Laboratory staff open a steam release cock by hand, two turns from shut, and need a knob that stays comfortable on a hot fitting. Heights count down from the top of the cock's 6 mm spindle, whose last 7 mm are knurled for pressing on: a hexagon nut, 17 mm across flats and 19.6 mm across corners, surrounds the spindle from 10 to 17.5 mm down, and a hose nozzle leaves sideways from 22 mm down. The knob rises 2 mm as it opens and must pass 0.6 N·m; a thermometer leaves it 43 mm of radius, and the year's quantity is 2,000.

At 0.6 N·m a 41 mm knob needs 29 N at its rim, which fingers can give. Glass-filled nylon insulates, and holds the knurl without a metal insert. It is injection moulded.

The knob is a cap, 21 mm high, that also hides the hot nut. Its skirt is 21.4 mm in bore and clears the nut's corners by 0.8 mm. It ends 18.5 mm below the spindle's top, 3.5 mm above the nozzle.

Inside, an 11 mm hub with a 5.95 mm bore presses onto the knurl over its full 7 mm. It ends 3 mm above the nut when the cock is shut, and the knob only moves up from there.

A solid knob would sink and warp as it cooled. Two ring-shaped pockets are cored from below, which leaves main walls of about 2.2 to 3.6 mm at rim, skirt, hub and top. All but the hub's short bore are drafted.

CAD program (CadQuery, mm):

```python
"""Cock knob. Z counts up from the skirt's lower end; the spindle's top is at 18.5.

COCK_SQUARE and SPINDLE_TOP are the heights of these two on the shut cock.
"""

from math import radians, tan
import cadquery as cq

DRAFT = 0.6
TAPER = tan(radians(DRAFT))
COCK_SQUARE = 23
SPINDLE_TOP = 41.5
KNURL_L = 7


def revolved(profile):
    """A closed profile of (diameter, z) points, turned about the Z axis."""
    return (
        cq.Workplane("XZ")
        .polyline([(d / 2, z) for d, z in profile])
        .close()
        .revolve(360, (0, 0, 0), (0, 1, 0))
    )


COCK_KNOB = [(25.8, 0), (26, 3), (27.8, 3), (28, 5.5), (36, 5.5), (41, 8), (40.7, 18), (34, 21)]

ceiling, socket = SPINDLE_TOP - COCK_SQUARE, SPINDLE_TOP - COCK_SQUARE - KNURL_L

knob = revolved([(0, 0), *COCK_KNOB, (0, 21)])

# Annular hollow between the rim and the skirt
hollow = revolved([
    (28, 5.5),
    (35.6, 5.5),
    (35.2, ceiling - 2),
    (31.5, ceiling),
    (28 + 2 * (ceiling - 5.5) * TAPER, ceiling),
])

# Drafted bore, leaving a post with a blind hole for the spindle
bore = revolved([
    (0, 0),
    (21.4, 0),
    (21.4 - 2 * ceiling * TAPER, ceiling),
    (11 + 2 * KNURL_L * TAPER, ceiling),
    (11, socket),
    (5.95, socket),
    (5.95, ceiling),
    (0, ceiling),
])

result = knob.cut(hollow).cut(bore)
```
